Under the deck of a robot's base a 750 W servo motor of 2.9 kg hangs with its shaft up and drives a toothed belt, whose middle runs 24.5 mm above the motor's flange and which passes on up to about 170 N. The motor has a 70 mm pilot 2.5 mm high and four holes for M6 screws on a 90 mm circle, at 45° to the belt's direction, in a flange 8 mm thick. It has to be carried by four fixed hexagon pillars with M6 threads, which stand 52 mm to each side of the shaft's middle position and, along the belt, 30 mm behind and 15 mm ahead of it, and it must slide 4 mm along the belt to tension it; 200 a year.

One flat plate between motor and pillars does the job, with the sliding built into its holes. I laser cut it from 8 mm aluminium, 84 × 122 mm, which reaches past the pillars across the belt.

Four slots, 6.6 mm wide and 10.6 long, give the 4 mm of travel. The M6 screws go up through them into the pillars, so the belt is tensioned by pushing the motor and tightening four screws. The middle hole is 70.2 mm and centres the motor's pilot.

The motor's screws come from below through its flange, so the plate itself is tapped M6 right through. Its 8 mm of thickness gives 1.3 diameters of thread, and no nut has to be held above it beside the belt. Nearly 7 mm of metal stays between threads and pilot hole.

CAD program (CadQuery, mm):

```python
"""J1 motor plate."""

import cadquery as cq

CLEAR = {3: 3.4, 4: 4.5, 5: 5.5, 6: 6.6, 8: 9}

# AC servo with brake and encoder. The flange face is z = 0 and the shaft points up; the plugs look along +x.
pilot = 70
circle = 90
motor_screw = 6

J1_PLATE_SLOTS = [(-30, -52), (-30, 52), (15, -52), (15, 52)]  # from the motor's axis
BELT_TAKE_UP = 4  # a motor plate slides this far to tighten its belt

# It lies on the motor's flange at z = 0, and slides along x.
size = (84, 122)
corner = 10
thickness = 8
screw = 6

plate = (
    cq.Workplane("XY")
    .box(*size, thickness, centered=(True, True, False))
    .edges("|Z")
    .fillet(corner)
    .faces(">Z")
    .workplane()
    .hole(pilot + 0.2)
    .pushPoints(J1_PLATE_SLOTS)
    .slot2D(BELT_TAKE_UP + CLEAR[screw], CLEAR[screw])
    .cutThruAll()
    # motor screws
    .polarArray(circle / 2, 45, 360, 4)
    .hole(motor_screw)
)

result = plate
```
